- Front of a packer's cabinet, from 160 to 1,400 mm above the floor. Datum: floor and centre line.
- The cabinet's side flanges have M5 threads at ±226 mm, 200 and 470 mm up, and 6.6 mm locating holes at ±226 mm, 960 and 1,360 mm up. Its outside is 484 mm wide.
- Sealing jaws 202 mm wide move through the wall, sweeping 485 to 829 mm. Two lead tubes, between 82 and 102 mm each side, sweep up to 865 mm.
- Lift arms and carriage pass at 145 to 190 mm each side, from 540 to 1,195 mm.
- Two hollow cheeks, welded to the wall's front from 505 mm up, cover the lift arms. They are screwed to the deck above, which holds the wall's top.
- An apron that rides with the jaws covers their opening from behind, round a welded collar 210 mm wide inside, with 6 mm corners.
- Two cords, four M12 and two M16 hose fittings enter 249 to 290 mm up.
- An M30 photocell sits 52 mm to the left, 927 mm up. An air hose passes in a 14 mm bush 162 mm to the left, 1,290 mm up.
- An earth lug is screwed to the back with M4, 160 mm to the right, 1,240 mm up.
- The tube guides of each format, the parts for one pack size, take seven M5 threads between the cheeks, 888 to 1,372 mm up.
- Cooling air enters at the bottom edge.
- Spilt product is wiped off the outside.
- 30 a year.

One flat sheet of S235, 474 × 1,240 mm, takes every opening in a single laser cut, so they all sit true to each other.

The jaw opening is 210 mm wide, from 484 to 832 mm, which gives 4 mm beside the jaws. Only two narrow ears rise to 872 mm for the lead tubes, so the rest stays closed against splashes. Separate windows, 75 mm wide, serve the lift arms.

The screws are countersunk, as raised heads would catch product. An M5 countersink is 2.85 mm deep. In 3 mm sheet that would leave a knife edge, so the wall is 4 mm thick. Two pressed 6 mm dowels on each side locate the upper part. A notch of 290 × 10 mm in the lower edge lets in air.

The model, in OpenSCAD:

```openscad
// Front wall, seen from the front: x runs right from the centre line, y up from the floor, z forward from the wall's back.

$fn = 96;
eps = 0.01;

HANDS = [-1, 1];  // left, right
LEAD = 0.5;  // lead-in chamfer
PRESS = 0.03;  // a pressed dowel's hole is reamed so much small
CLEAR = 5.5;  // for an M5 screw
BASE_Z = 160;
CAB_Y = 242;
CAB_TOP = 1400;
FRONT_T = 4;
AIR_GAP = 10;
FRONT_SCREWS = [for (h = HANDS, z = [200, 470]) [h * 226, z]];
FRONT_DOWELS = [for (h = HANDS, z = [960, 1360]) [h * 226, z]];
FRONT_EARTH = [160, 1240];
RECESS_SCREWS = [[-72, 1372], [0, 1372], [-72, 1309]];
RECESS_HOLES = [for (z = [1028, 968, 908, 888]) [30, z]];  // for a format's tube guides
PHOTOCELL = [-52, 927];
GLANDS = [[160, 281], [160, 249]];
NIPPLES = [for (y = [-106, -82], z = [260, 290]) [y, z]];
UNIONS = [[-58, 277], [-24, 279]];
CHEEK_LEAD = [-162, 1290];
JAW_OPENING_Y = 105;
JAW_OPENING_Z = [484, 872];
COLLAR_R = 6;

module pane(x0, x1, y0, y1, r = 0) {
    offset(r = r)
        translate([x0 + r, y0 + r])
            square([x1 - x0 - 2 * r, y1 - y0 - 2 * r]);
}

module holes(d, points) {
    for (p = points)
        translate(p) circle(d = d);
}

// A reamed seat with its lead-in, from the back.
module ream(d, points) {
    for (p = points)
        translate(p) {
            translate([0, 0, -eps])
                cylinder(h = FRONT_T + 2 * eps, d = d);
            translate([0, 0, -eps])
                cylinder(h = LEAD + eps, r1 = d / 2 + LEAD + eps, r2 = d / 2);
        }
}

// A clearance hole, countersunk from the front.
module countersink(d, points) {
    r = CLEAR / 2;
    top = 1.12 * d;
    for (p = points)
        translate(p) {
            translate([0, 0, -eps])
                cylinder(h = FRONT_T + 2 * eps, r = r);
            translate([0, 0, FRONT_T - (top - r)])
                cylinder(h = top - r + eps, r1 = r, r2 = top + eps);
        }
}

// for the jaws and their leads
module jaw_opening() {
    half = JAW_OPENING_Y;
    sill = JAW_OPENING_Z[0];
    top = JAW_OPENING_Z[1];
    offset(r = COLLAR_R) offset(delta = -COLLAR_R)
        offset(r = -COLLAR_R) offset(delta = COLLAR_R)
            difference() {
                pane(-half, half, sill, top);
                pane(-80, 80, 832, top + 1);
            }
}

module wall_profile() {
    difference() {
        pane(-(CAB_Y - 5), CAB_Y - 5, BASE_Z, CAB_TOP);
        pane(-145, 145, BASE_Z - 10, BASE_Z + AIR_GAP, 5);
        jaw_opening();
        for (x = [-200, 125])
            pane(x, x + 75, 535, 1208, 10);  // for lift arm and carriage
        holes(14, [CHEEK_LEAD]);
        holes(30.5, [PHOTOCELL]);
        holes(22, GLANDS);
        holes(12.3, NIPPLES);
        holes(16.3, UNIONS);
        holes(4, [FRONT_EARTH]);  // M4
        holes(5, concat(RECESS_SCREWS, RECESS_HOLES));  // M5
    }
}

difference() {
    linear_extrude(height = FRONT_T) wall_profile();
    countersink(5, FRONT_SCREWS);
    ream(6 - PRESS, FRONT_DOWELS);
}
```
